Inside the right wall of a drone's nose, a fixed anchor must receive the M4 stud that holds the rear of the removable cover. Take the stud's axis at the cover's outer surface as datum. The lower shell, 1 mm of plastic, ends in a rim 15 mm below the axis, and the cover begins just above that rim. The latch plate's back lies 5 mm in from the datum, and the stud's tip reaches 14.2 mm in. There is 25 mm of free depth behind the skin. The cover pulls outward with up to 30 N at this point, and the stud is undone before every flight, so its thread must last. Yearly need: 60.

Only the lower shell stays put, so the anchor is bonded inside it and reaches up behind the cover. I sinter it from PA12, because its foot has to lie flat on the shell, which stands a few degrees off the latch plate's back.

It is 24 mm wide, 50 mm tall and reaches 14 mm in. The foot covers 26 mm of wall below the rim. With 30 N acting 28 mm above the middle of that bond, the glue sees about 0.3 MPa at its edge. Above the rim the front is cut back to 5 mm, where the latch plate lands; the tongue left there is 9 mm thick and bends to under 2 MPa.

A nylon thread would wear out, so a 5 mm hole goes right through for a metal M4 insert, 6 mm long. It is set from the inside, and the stud pulls it further in.

CAD program (build123d, mm):

```python
"""Rear keeper right, drawn in the drone's axes: x to the left, y aft, z up from the ground.

The brief's datum lies near (-157, -300, 454). The left keeper is built first, then mirrored.
"""

import math
from functools import cache
from build123d import *

Y = Vector(0, 1, 0)
Z = Vector(0, 0, 1)
CUT = Mode.SUBTRACT
BOND = 0.15
NOSE_Y, POD_HALF, BELLY_Z, CROWN_Z, DECK_Z, SHELL = -1023, 156, 232, 550, 540, 1
PLAN_RUN, PLAN_FULLNESS, CROWN_RUN, CROWN_FULLNESS, CHINE, CHIN = 800, 3.2, 760, 2.15, 26, 40
LEAN = 1.3  # draft of the pod's sides
SEAM_Y = -255
SEAM_Z = 446
SEAM_SLOPE = 9
SPLIT_Y = -100
EAVE_Z = 495
LATCH_Y = {"front": -848, "rear": -300}
LATCH_RISE = 15
LATCH_DEEP = 5
SEAM = Pos(0, SEAM_Y, SEAM_Z) * Rot(SEAM_SLOPE, 0, 0)


def box(x0, x1, y0, y1, z0, z1):
    return Solid.make_box(abs(x1 - x0), abs(y1 - y0), abs(z1 - z0), Plane((min(x0, x1), min(y0, y1), min(z0, z1))))


def rod(start, way, long, d):
    return Solid.make_cylinder(d / 2, long, Plane(start, z_dir=way))


def point(frame, *at):
    return (frame * Pos(*at)).position


def heading(frame, way):
    return point(frame, way) - frame.position


def drill(holes):
    if holes:
        add([rod(Vector(at) - way, way, depth + 1, d) for at, way, d, depth in holes], mode=CUT)


def swell(u, fullness):
    return math.sqrt(1 - (1 - min(max(u, 0), 1)) ** fullness)


def ease(y, start, end):
    u = min(max((y - start) / (end - start), 0), 1)
    return u * u * (3 - 2 * u)


def seam_z(y):
    return SEAM_Z + (y - SEAM_Y) * math.tan(math.radians(SEAM_SLOPE))


def side_x(z, inset=0):
    return POD_HALF + (z - SEAM_Z) * math.tan(math.radians(LEAN)) - inset


def wall(run, z, side=1, inset=0):
    """Point and outward normal of the pod's side, so far behind the nose."""
    u = min(run / PLAN_RUN, 1)
    out = Vector(side * 2 * swell(u, PLAN_FULLNESS) * PLAN_RUN, -POD_HALF * PLAN_FULLNESS * (1 - u) ** (PLAN_FULLNESS - 1), 0).normalized()
    at = Vector(side * POD_HALF * swell(u, PLAN_FULLNESS), NOSE_Y + run, z) + out * (side_x(z, inset) - POD_HALF)
    return at, (out - Z * math.tan(math.radians(LEAN))).normalized()


def waterline(z, inset, end, tuck=0):
    """The hull's outline at one height; tuck draws the chin back."""
    spots = [wall(PLAN_RUN * (k / 24) ** 2, z, math.copysign(1, k), inset)[0] + Y * tuck * (1 - (k / 24) ** 2) ** 8 for k in range(-24, 25)]
    corners = [spots[-1], Vector(spots[-1].X, end, z), Vector(spots[0].X, end, z), spots[0]]
    return Wire([Edge.make_spline(spots, [-Y * PLAN_RUN / 12, Y * PLAN_RUN / 12], parameters=list(range(49)), scale=False), *(Edge.make_line(a, b) for a, b in zip(corners, corners[1:]))])


@cache
def hull(inset=0):
    """The lower nose: flat belly, round chine and nearly upright sides."""
    end, radius = SPLIT_Y + 15 + inset, CHINE - inset
    chine = [waterline(BELLY_Z + CHINE - radius * math.cos(a), CHINE - radius * math.sin(a), end, CHIN * (1 - math.sin(a))) for a in (math.radians(15 * k) for k in range(7))]
    with BuildPart() as body:
        add(Solid.make_loft(chine))
        add(Solid.make_loft([chine[-1], waterline(EAVE_Z + 10 + inset, inset, end)], ruled=True))
    return body.part.solid()


def oval(turn, fullness):
    c, s = math.cos(math.radians(turn)), math.sin(math.radians(turn))
    r = (abs(c) ** fullness + abs(s) ** fullness) ** (-1 / fullness)
    return r * c, r * s


def dome_point(run, turn):
    rim = wall(run, seam_z(NOSE_Y + run))[0]
    y, tip = rim.Y, seam_z(NOSE_Y)
    high = tip + (CROWN_Z - tip) * swell(run / CROWN_RUN, CROWN_FULLNESS) - (CROWN_Z - DECK_Z) * ease(y, -300, 20) - rim.Z
    fullness = 2 + 0.5 * ease(y, -950, -400) + 1.1 * ease(y, -520, -120)
    flush = side_x(EAVE_Z) / (1 - min(max(EAVE_Z - rim.Z, 0) / high, 0.9) ** fullness) ** (1 / fullness)
    c, s = oval(turn, fullness)
    return Vector(c * (rim.X + (flush - rim.X) * ease(y, -340, -170)), y, rim.Z + s * high)


def dome_spot(run, turn):
    """Point and outward normal of the cover; turn is 0 on the left rim and 90 on the crown."""
    along, round_ = dome_point(run + 0.05, turn) - dome_point(run - 0.05, turn), dome_point(run, turn + 0.05) - dome_point(run, turn - 0.05)
    return dome_point(run, turn), along.cross(round_).normalized()


def latch_frame(which):
    """On the cover's left side: x along the seam, z out of the skin."""
    run = LATCH_Y[which] - NOSE_Y
    at, out = dome_spot(run, math.degrees(math.atan(LATCH_RISE / (dome_point(run, 90).Z - dome_point(run, 0).Z))))
    return Plane(at, x_dir=heading(SEAM, Z).cross(out), z_dir=out)


@cache
def latch_keeper(which):
    """Bonded inside the lower shell; its tongue rises behind the cover and takes the latch's stud"""
    frame = latch_frame(which)
    with BuildPart() as keeper:
        with BuildSketch(frame):
            with Locations((0, -16)):
                RectangleRounded(24, 50, 4)
        extrude(amount=-14)
        add(box(0, 200, -900, 100, -100, 0.3).moved(SEAM) - hull(SHELL + BOND), mode=CUT)
        add(box(0, 200, -900, 100, 0.3, 100).moved(SEAM) & box(-50, 50, -50, 50, -LATCH_DEEP, 10).moved(frame.location), mode=CUT)
        drill([(frame.origin, -frame.z_dir, 5, 15)])
    return keeper.part


piece = latch_keeper("rear")

with BuildPart() as right:
    add(piece)
    mirror(about=Plane.YZ, mode=Mode.REPLACE)

result = right.part
```
